An ultraviolet detector looks at 254 and 280 nm through a thin film of flowing solvent between two quartz rods. This part keeps the rods apart and so sets the light path.

- Light path: 0.3 mm. Strong samples would black out a longer one.
- Rods: 3.15 mm across with flat polished ends, facing each other in a 3.2 mm bore. They are pushed against this part by hand while their nuts are tightened.
- Flow passage: 2.9 mm across, crossing that bore at right angles. The rods block it except for the gap between them. Tube ends close it 7 mm to either side of the crossing.
- It goes in through the passage, and must not wander off when a rod is taken out.
- Flow: up to 200 mL/min of water, ethanol, methanol, hexane, ethyl acetate or dichloromethane.
- Light must pass through the liquid between the rods.
- 600 a year.

The light path is the thickness of this part, so it is cut from 0.3 mm shim, where the rolling mill has already set that size. Laser cutting gives only the outline. The shim is 316 stainless for the solvents, tumbled so that no burr holds a rod off.

A strip of 13.6 x 2.8 mm slides into the 2.9 mm passage. The tube ends are 14 mm apart, so it can shift by only 0.4 mm and stays between the rods.

Down its middle runs a slot of 10 x 1.4 mm for both liquid and light. It reaches 3.4 mm beyond the rods at each end; a slot shorter than the rods' 3.15 mm would be covered, and nothing would flow. Beside it, two rails of 0.7 mm carry the rods.

The slot's section is 0.42 mm², so 200 mL/min runs through at about 8 m/s. With dichloromethane that costs at least 0.4 bar (half of 1330 kg/m³ x 8²), the price of so short a path.

The part in CadQuery (millimetres):

```python
"""Cell spacer."""

import cadquery as cq

PORT_DEPTH = 8
CROSS = 30
LIGHT_PATH = 0.3

spacer = (
    cq.Workplane("XY")
    .rect(CROSS - 2 * PORT_DEPTH - 0.4, 2.8)
    .extrude(LIGHT_PATH)
    .edges("|Z")
    .fillet(0.5)
)

window = cq.Workplane("XY").slot2D(10, 1.4).extrude(LIGHT_PATH + 0.1, both=True)

result = spacer.cut(window)
```
